- Axle on which a robot's wrist housing hangs from the tip of its forearm. It is fixed in the forearm; the wrist turns on it.
- Datum: forearm mid-plane, z toward the near side.
- Forearm: bore Ø36 H7 between machined faces at z = ±59, aluminium.
- Bearings: taper rollers 30 × 55 × 17, cones from 72 to 89 on either side.
- Near side: shaft seal, bore 42, from z = 63 to 70.
- Far side: a loose ring, 42 outside and 13 long, fills the gap between forearm and cone and carries the other seal.
- The housing's bores are Ø55 right through, so the shaft can go in from the near side.
- No play allowed in the forearm.
- Worst load: 39 kN on the near bearing when the arm hits a stop.
- 400 a year; greased, dusty outside.

One end screw should remove all play, so the shaft works as a clamp. A Ø42 collar, from z = 59 to 72, bears on the forearm's near face. An M10 thread in the far end draws washer, cone and loose ring against the other face.

For that to work, the shaft must never bottom. Its Ø36 part stops 1 mm inside the far face, and its ends lie 0.5 inside the cones' outer faces.

The collar is also the near seal's running surface, so it is ground. The near journal is 30.02, a press fit. The far one is 29.99, so the cone can slide as the screw tightens.

The stop load acts 21.5 outside the forearm: 39 kN × 21.5 mm on the Ø36 section gives about 180 MPa. Quenched and tempered 42CrMo4 bears that easily. The piece is 177 long, turned from bar, with its seats ground.

The model, in FreeCAD:

```python
"""Wrist shaft."""

import math
import FreeCAD as App
import Part
from FreeCAD import Vector

SLIDE = 0.02
PRESS = 0.02
PITCH = {3: 0.5, 4: 0.7, 5: 0.8, 6: 1.0, 8: 1.25, 10: 1.5, 12: 1.75, 16: 2.0}
TIP_FACE = 59
WRIST_BEARING, WRIST_BEARING_Z, WRIST_SEAL = (30, 55, 17), 72, (42, 55, 7)  # 32006
WRIST_SHAFT_D = 36


def section(profile):
    """A face on XZ through (radius, z) corners, to revolve about Z."""
    points = [Vector(r, 0, z) for r, z in profile]
    return Part.Face(Part.makePolygon(points + points[:1]))


def spun(profile):
    return section(profile).revolve(Vector(0, 0, 0), Vector(0, 0, 1), 360)


def tap_drill(d, pitch):
    return round(d - pitch + 0.001, 1)


def tap_cutter(d, depth):
    """The room that a tapped hole takes out of its piece, with its mouth at the origin and z pointing out of the metal."""
    r, small, deep = d / 2, tap_drill(d, PITCH[d]) / 2, depth + 2 * PITCH[d]
    return spun([(0, 0.9), (0, -deep - small * math.tan(math.radians(20))), (small, -deep), (small, -depth), (r, -depth), (r, 0.9)])


BREAK = 0.5  # chamfer of a turned edge
WRIST_JOURNALS = (WRIST_BEARING[0] - SLIDE / 2, WRIST_BEARING[0] + PRESS)  # the far cone is pushed on and clamped, the near one pressed
WRIST_SHAFT_END = WRIST_BEARING_Z + WRIST_BEARING[2] - 0.5


def wrist_shaft_profile():
    """The end screw draws the collar against the forearm's near face, through washer, far cone and spacer."""
    (far, near), middle, collar, end = (d / 2 for d in WRIST_JOURNALS), (WRIST_SHAFT_D - SLIDE) / 2, WRIST_SEAL[0] / 2, WRIST_SHAFT_END
    return [(0, -end), (far - 1, -end), (far, 1 - end), (far, 1 - TIP_FACE), (middle - 1, 1 - TIP_FACE), (middle, 2 - TIP_FACE), (middle, TIP_FACE),
            (collar - BREAK, TIP_FACE), (collar, TIP_FACE + BREAK), (collar, WRIST_BEARING_Z - 1.5), (collar - BREAK, WRIST_BEARING_Z), (near, WRIST_BEARING_Z),
            (near, end - 1), (near - 1, end), (0, end)]


profile = wrist_shaft_profile()
hole = tap_cutter(10, 22)
hole.Placement = App.Placement(Vector(0, 0, -WRIST_SHAFT_END), App.Rotation(Vector(1, 0, 0), 180))

result = spun(profile).cut(hole).removeSplitter()
Part.show(result)
```
